In a shaver's flip-up trimmer this blade slides along a fixed comb and shears sideburn hair, ±1.1 mm at most and about ±0.8 mm after play, pressed on the comb with 1.5 N. Measured from the flap's hinge axis and centre line, the comb is 31.6 mm wide, with thirty 0.45 mm gaps at 1 mm pitch and its tips at 8.5 mm; through the blade's plane pass two fixed pegs, 2.8 x 2 mm, at x = ±8.1, y = 4.8, two fixed stake heads, 2.1 mm across, at x = ±14.2, y = 3.8, and the two 1.45 mm studs at x = ±3.3, y = 4.8 that drive it. The yearly need is 300,000, for dry use in damp rooms.

A thin edge that keeps its sharpness in damp air calls for stainless 420, stamped, hardened to 54 HRC, then ground to 0.25 mm on its face and to a 25° bevel at the teeth. The bevel leaves a 0.1 mm land at the tips, on the side that lies on the comb.

The teeth copy the comb's 1 mm pitch and 0.45 mm gaps. A swing of 0.8 mm therefore carries each tooth right across a gap. The tips stop at 8.1 mm, 0.4 mm behind the comb's, so the comb meets the skin first. The blade is 29 mm wide and stays within the comb at full throw.

Only the two 1.5 mm holes for the driving studs fit closely. The slots round the pegs, 5.4 x 2.4 mm, leave 0.2 mm at full throw, so no hard edge wears the plastic. The outer corners are cut back to x = 11.7 to miss the stake heads.

The model, in CadQuery:

```python
"""Trimmer blade. Slides under the comb. The two driving studs guide it, and its slots stay clear of the pegs"""

import math

import cadquery as cq

BOTH = (1, -1)
GAP = 0.2
WIDTH = 54
SIDE = WIDTH / 2
THROW = 1.1
COMB_X = 15.8
COMB_TIP = 8.5
TEETH = 30
TOOTH_PITCH = 1
TOOTH_GAP = 0.45
TOOTH_L = 1.4
KNIFE_T = 0.25
EDGE = 25
LAND = 0.1
KNIFE_X = 11.7
STAKE_Y = 3.8
HEEL_Y = 2.3
PEG_X = 8.1
PEG_Y = 4.8
PEG_L = 2.8
PEG_W = 2
DRIVE_X = 3.3
DRIVE_D = 1.5
KNIFE_TIP = COMB_TIP - 0.4


blank = (
    cq.Workplane("XY", origin=(0, (KNIFE_TIP + HEEL_Y) / 2, 0))
    .rect(2 * (COMB_X - THROW - GAP), KNIFE_TIP - HEEL_Y)
    .extrude(KNIFE_T)
    .edges("|Z")
    .fillet(0.6)
)

tooth_gaps = (
    cq.Workplane("XY", origin=(0, KNIFE_TIP, 0))
    .rarray(TOOTH_PITCH, 1, TEETH - 2, 1)
    .slot2D(2 * TOOTH_L, TOOTH_GAP, 90)
    .extrude(KNIFE_T)
)

# Grinds the teeth to an edge that lies on the top face
rise = math.tan(math.radians(EDGE))
land_z = KNIFE_T - LAND
bevel = (
    cq.Workplane("YZ")
    .polyline([
        (KNIFE_TIP + 1, land_z + rise),
        (KNIFE_TIP - 1, land_z - rise),
        (KNIFE_TIP + 1, land_z - rise),
    ])
    .close()
    .extrude(SIDE, both=True)
)

# room for the comb's stakes
stake_room = (
    cq.Workplane("XY")
    .pushPoints([(s * (KNIFE_X + SIDE) / 2, (STAKE_Y + 1.4) / 2) for s in BOTH])
    .rect(SIDE - KNIFE_X, STAKE_Y + 1.4)
    .extrude(KNIFE_T)
    .edges("|Z")
    .fillet(0.5)
)

peg_slots = (
    cq.Workplane("XY")
    .pushPoints([(s * PEG_X, PEG_Y) for s in BOTH])
    .slot2D(PEG_L + 2 * (THROW + GAP), PEG_W + 2 * GAP)
    .extrude(KNIFE_T)
)

drive_holes = (
    cq.Workplane("XY")
    .pushPoints([(s * DRIVE_X, PEG_Y) for s in BOTH])
    .circle(DRIVE_D / 2)
    .extrude(KNIFE_T)
)

result = (
    blank.cut(tooth_gaps)
    .cut(bevel)
    .cut(stake_room)
    .cut(peg_slots)
    .cut(drive_holes)
)
```
